- Carries a 0.06 kg wash head in front of a lift slider. The head must be free to rise 2.5 mm.
- Datum: x from the lift screw's axis, y forward from the slider's front face, z from its underside.
- Slider: M3 threads at x 11 and 21, z 4.5 and 14.5; 3 mm pins at x 5.5 and 16, z 9.5, standing out 2.6 mm.
- Head: its side face lies at x -4, its middle at y 96.5. Two 3 mm pins, 18 mm to each side of the middle, and a 4 mm screw shank between them point toward +x, at z 5.5 when lowered.
- A wall, 3 mm thick and leaning slightly back, lies between y 6.3 and 10 over the arm's travel and has a slot from x -5 to 5.
- Tubes may pull 1 N sideways; needles have 0.7 mm to spare.
- Buffer splashes; 1,000 a year.

The arm holds the head's middle 96.5 mm out, through a narrow slot, so it is an upright strip, 20 mm high. Sideways pull decides its thickness. At 3.04 mm, 1 N bends it 0.03 mm; 1.2 mm sheet would give about 0.5 mm and use up most of the needles' room. Stainless 304 stands the splashes.

It is laser cut and folded once into a foot that lies on the slider. A fold isn't square enough for a long reach, so 0.2 mm is milled off the foot afterwards, square to the long leg. The remaining 2.84 mm still covers the pins, whose holes are reamed to 3.03 mm.

The head hangs in three upright slots. The outer two are 3.5 mm wide and 5.5 mm high, which gives a 3 mm pin its 2.5 mm of rise. The middle one, 4.6 x 7.3 mm, is longer, so the screw never touches its ends.

CAD program (build123d, mm):

```python
"""Head arm, drawn in the machine's coordinates: the brief's datum lies at x -50, y 9.5, z 80, and forward is -y."""

from build123d import *

UP = (0, 0, 1)
RIGHT = (1, 0, 0)
FRONT = (0, -1, 0)
REAR = (0, 1, 0)
BELOW = (Align.CENTER, Align.CENTER, Align.MAX)
SIDES = (-1, 1)


def aim(at, way, x=None):
    """A place whose z points that way: out of the work for a hole, toward the head for a screw."""
    return Location(Plane(origin=at, x_dir=x or (REAR if way[0] else RIGHT), z_dir=way))


def spots(points, way):
    return [aim(p, way) for p in points]


def raised(places, height):
    return [p * Pos(0, 0, height) for p in places]


def corners(dx, dy, x=0, y=0):
    return [(x + i * dx / 2, y + j * dy / 2) for j in SIDES for i in SIDES]


def across(y):
    """The upright plane at y, drawn in x and z; it faces the front."""
    return Plane.XZ.offset(-y)


LIFT_X = -50
TRAY_Y = -87
HEAD_X = -62
HEAD_Z = 76
HEAD_W = 16
HANG_Z, HANG_PIN_Y, HANG_GAP, FLOAT = 9.5, 18, 0.1, 2.5
THICK_T = 3.04
CLEAR_3 = 3.4
DOWEL_SLIP = 3.03
LIFT_Y = 30
LIFT_Y0 = 9.5
SLIDER_Z = 80
LIFT_FOOT_Z = 44
LIFT_TOP_Z = 102
SLIDER, LIFT_FOOT, LIFT_TOP = (Pos(LIFT_X, LIFT_Y, z) for z in (SLIDER_Z, LIFT_FOOT_Z, LIFT_TOP_Z))
ARM_HOLES = spots([(x, LIFT_Y0 - LIFT_Y, z) for x, z in corners(10, 10, 16, 9.5)], FRONT)
ARM_DOWELS = spots([(x, LIFT_Y0 - LIFT_Y, 9.5) for x in (5.5, 16)], FRONT)
ARM_SKIM = 0.2  # milled off the head arm's foot after folding, square to the face that the head hangs on
ARM_FOOT_T = THICK_T - ARM_SKIM
HEAD_ARM_X = HEAD_X + HEAD_W / 2 + HANG_GAP
HEAD_ARM_Z = 79
HEAD_ARM_H = 20


def holes(places, d, depth, point=False):
    """Holes into the piece being built; point: they end in a drill's 118 degree cone."""
    with Locations(*places):
        Cylinder(d / 2, depth, align=BELOW, mode=Mode.SUBTRACT)
    if point:
        with Locations(*raised(places, -depth)):
            Cone(0, d / 2, 0.3 * d, align=BELOW, mode=Mode.SUBTRACT)


def bent(plane, points, t, r=None):
    """The section of a bent sheet from its middle line; the inside radius is one thickness unless given."""
    with BuildSketch(plane) as section:
        with BuildLine():
            FilletPolyline(*points, radius=(r or t) + t / 2)
        trace(line_width=t)
    return section.sketch


ARM_SCREWS, ARM_PINS = (raised([SLIDER * p for p in places], ARM_FOOT_T) for places in (ARM_HOLES, ARM_DOWELS))


def folded_arm():
    x, y = HEAD_ARM_X + THICK_T / 2, LIFT_Y0 + ARM_SKIM - THICK_T / 2
    with BuildPart() as arm:
        extrude(bent(Plane.XY.offset(HEAD_ARM_Z), [(x, TRAY_Y - 38), (x, y), (LIFT_X + 26, y)], THICK_T), amount=HEAD_ARM_H, dir=UP)
        with BuildSketch(Plane.YZ.offset(HEAD_ARM_X)):  # upright slots in which the head floats
            with Locations((TRAY_Y, HEAD_Z + HANG_Z + FLOAT / 2)):
                SlotOverall(4 + FLOAT + 0.8, 4.6, rotation=90)
                with GridLocations(2 * HANG_PIN_Y, 0, 2, 1):
                    RectangleRounded(3.5, 3 + FLOAT, 1.4)
        extrude(amount=THICK_T, dir=RIGHT, mode=Mode.SUBTRACT)
        fillet(arm.edges().filter_by(Axis.X).group_by(Axis.Y)[0], 3)
        holes(ARM_SCREWS, CLEAR_3, THICK_T)
    return arm.part


with BuildPart() as arm:
    add(folded_arm())
    split(bisect_by=across(LIFT_Y0))
    holes(ARM_PINS, DOWEL_SLIP, THICK_T)

result = arm.part
```
